Three round bolts hold a safe's door behind its frame; with 20,000 safes that makes 60,000 a year. Distances run along the bolt from the outer face of the 2 mm steel carrier that moves it, in the locked position.

The carrier has a 10.2 mm hole for each bolt. A fixed guide plate with a 21 mm hole stands from 6.8 to 9.8 mm. The edge of the frame is at 17.5 mm, and the bolt should reach at least 10 mm past it; the side wall is at 46.5 mm. To unlock, the carrier draws back 16 mm. The bolt must have cleared the frame after 11.9 mm of that, where a spring takes over, and must never leave its guide.

A hand pulling at the door puts up to 150 N across one bolt. The tips show when the door is open.

The length follows from three limits. Reaching 10 mm past the frame needs 27.5 mm. Staying in the guide when drawn needs more than 9.8 + 16 = 25.8 mm. Clearing the frame before the spring takes over allows 17.5 + 11.9 = 29.4 mm. The bolt is 28 mm long, with a 1.5 mm chamfer that helps it past the frame; its full diameter still fills the guide's hole when drawn.

The 21 mm hole sets the diameter at 20 mm. Hand load does not: 150 N at 7.7 mm from the guide bends it with under 2 MPa.

It is cold-headed from C10C wire, which suits 60,000 a year and is soft enough to peen. A 10 mm tenon passes through the carrier and is spread to a 12.4 mm head, so no thread can work loose. Chrome plating covers the visible tip.

The model, in CadQuery:

```python
"""Bolt, with its tenon already spread. The carrier's outer face is z = 0 and the tip points down, so the brief's distances run along -z."""

import cadquery as cq

BOLT_D = 20
BOLT_L = 28
BOLT_CHAMFER = 1.5
TENON_D = 10
SLIDE_T = 2

r, t = BOLT_D / 2, TENON_D / 2

# half section (radius, z), turned about z
result = (
    cq.Workplane("XZ")
    .polyline(
        [
            (0, -BOLT_L),
            (r - BOLT_CHAMFER, -BOLT_L),
            (r, BOLT_CHAMFER - BOLT_L),
            (r, 0),
            (t, 0),
            (t, SLIDE_T),
            (t + 1.2, SLIDE_T),
            (t + 1.2, SLIDE_T + 1.5),
            (0, SLIDE_T + 1.5),
        ]
    )
    .close()
    .revolve(360, (0, 0, 0), (0, 1, 0))
)
```
